An alternator's round steel frame, 554 mm in outside diameter, has a window on each side through which a fitter reaches the rotating diodes. Each window is 118 mm long along the axis and spans 19 degrees either way from its middle. Four M6 threads surround it, 55 mm either way along the axis and 22.5 degrees either way round. In service the window must be closed by a removable part that still lets in cooling air, with as much open area as practical, yet keeps out a 12 mm test finger. The machine stands indoors. With two windows in each of 300 machines, 600 are needed a year.

The part is both a lid and an air inlet, so it is a slotted sheet that follows the frame. I cut it flat from 1.5 mm DC01 with a laser, slots and screw holes together, then roll it to 554 mm inside diameter.

It is 146 mm long and spans 25 degrees either way. That overlaps the window by 14 mm at each end and takes in the screws, which stand outside the window's curved span.

The slots are 8 mm wide, so the test finger cannot enter, and 39 mm long. Four rows of eleven give 44 x 8 x 39 = 13,700 mm2 of opening, all of it over the window. Webs of 2.5 mm between neighbouring slots keep the sheet in one piece. Four 6.6 mm holes take the M6 screws.

The part in FreeCAD (millimetres):

```python
"""Access cover."""

import math
import FreeCAD as App
import Part
from FreeCAD import Vector

CLEAR = {3: 3.4, 4: 4.5, 5: 5.5, 6: 6.6, 8: 9, 10: 11, 12: 13.5, 16: 17.5}
SAE_D = 554
BARREL_D = SAE_D
ACCESS_W = 118
ACCESS_COVER_W = 146
ACCESS_SCREW = 22.5
ACCESS_COVER_HALF = 25
ACCESS_ROWS = (-13.5, -4.5, 4.5, 13.5)
SCREEN_T = 1.5
SCREEN_SLOTS = 11
SCREEN_PITCH = 10.5
SCREEN_SLOT = (8, 39)
X = Vector(1, 0, 0)


def polar(r, angle):
    return r * math.cos(math.radians(angle)), r * math.sin(math.radians(angle))


def on_barrel(x, angle, out=0):
    """A place on the outside of the barrel, the round frame, at an angle from its top toward -y, and the way out."""
    way = Vector(0, *polar(1, 90 + angle))
    return Vector(x, 0, 0) + way * (BARREL_D / 2 + out), way


def access_screws(middle, angle, out=0):
    return [on_barrel(middle + s * (ACCESS_W / 2 - 4), angle + t * ACCESS_SCREW, out) for s in (-1, 1) for t in (-1, 1)]


def band_slots(middle, rows):
    """Rows of slots to cut through a band on the alternator's outside."""
    w, h = SCREEN_SLOT
    slots = []
    for k in range(SCREEN_SLOTS):
        x = middle + SCREEN_PITCH * (k - (SCREEN_SLOTS - 1) / 2)
        slot = Part.makeBox(w, h, 10, Vector(x - w / 2, -h / 2, SAE_D / 2 - 5))
        slots += [slot.rotated(Vector(0, 0, 0), X, a) for a in rows]
    return slots


def make_access_cover():
    """Slotted air inlet over a window of the barrel; about the top, from its middle"""
    x0 = -ACCESS_COVER_W / 2
    half = ACCESS_COVER_HALF
    inner = [on_barrel(x0, a)[0] for a in (-half, 0, half)]
    outer = [on_barrel(x0, a, SCREEN_T)[0] for a in (half, 0, -half)]
    section = Part.Wire([
        Part.Arc(*inner).toShape(),
        Part.makeLine(inner[-1], outer[0]),
        Part.Arc(*outer).toShape(),
        Part.makeLine(outer[-1], inner[0]),
    ])
    cover = Part.Face(section).extrude(X * ACCESS_COVER_W)

    cuts = band_slots(0, ACCESS_ROWS)
    for spot, way in access_screws(0, 0, SCREEN_T):
        cuts.append(Part.makeCylinder(CLEAR[6] / 2, 4, spot + way, way * -1))
    return cover.cut(cuts)


result = make_access_cover()
Part.show(result)
```
